- Upright spine of a waiter robot: it carries head and arms, and through the arms the tray.
- Datum: top of the foot plate that it stands on, z = 0.
- Top: the neck plate rests on it at z = 1,057. A 30 mm square stem under that plate plugs down inside to z = 845, and is held by two M5 screws from behind at z = 860 and 890.
- Arms: a 35 mm square tube butts against each side, centred at z = 918.
- Load: 30 N m of forward bending from the arms, with 5 kg on the tray's front edge 480 mm ahead.
- The tray should not visibly sag.
- Dry inside the body; 150 a year.

Stiffness and the stem choose the section. A 35 mm square steel tube with 2 mm walls has a 31 mm bore, which takes the 30 mm stem with 1 mm of play, and its flat sides suit the arm tubes. I saw it to 1,057 mm, drill it in a jig, and weld it to its foot.

Under 30 N m the tube leans by about 0.003 rad at the shoulders, which lowers the tray's front edge by 1.4 mm. Stress is 13 MPa, taken through a screw hole, so strength is not the limit.

The two holes go through the rear wall only. At 6.6 mm they give the M5 screws some freedom to find the stem's threads. Tightening pulls the stem flat against the rear wall and takes up the play.

CAD program (CadQuery, mm):

```python
"""Mast."""

import cadquery as cq

HEM_Z = 28
NECK_Z = 1276
PILLAR_L = 175
DECK_T = 6
MAST = 35
MAST_WALL = 2
TUBE_CORNER = 4
FOOT_T = 6
NECK_PLATE_T = 4
NECK_SCREW_Z = (1075, 1105)
DECK_Z = HEM_Z + PILLAR_L
FOOT_Z = DECK_Z + DECK_T
NECK_PLATE_Z = NECK_Z - NECK_PLATE_T
MAST_L = NECK_PLATE_Z - FOOT_Z - FOOT_T
CLEAR = {3: 3.4, 4: 4.5, 5: 5.5, 6: 6.6, 8: 9}  # ISO 273 clearance holes


def box_tube(size, wall, start, end):
    bore = size - 2 * wall
    outer = cq.Workplane("XY", origin=(0, 0, start)).rect(size, size).extrude(end - start)
    inner = cq.Workplane("XY", origin=(0, 0, start)).rect(bore, bore).extrude(end - start)
    return outer.edges("|Z").fillet(TUBE_CORNER).cut(inner.edges("|Z").fillet(TUBE_CORNER - wall))


MAST_HOLES = [(0, z - FOOT_Z - FOOT_T) for z in NECK_SCREW_Z]

mast_holes = (
    cq.Workplane("YZ", origin=(-MAST / 2 - 2, 0, 0))
    .pushPoints(MAST_HOLES)
    .circle(CLEAR[6] / 2)
    .extrude(4 + 2)
)
mast = box_tube(MAST, MAST_WALL, 0, MAST_L).cut(mast_holes)

result = mast
```
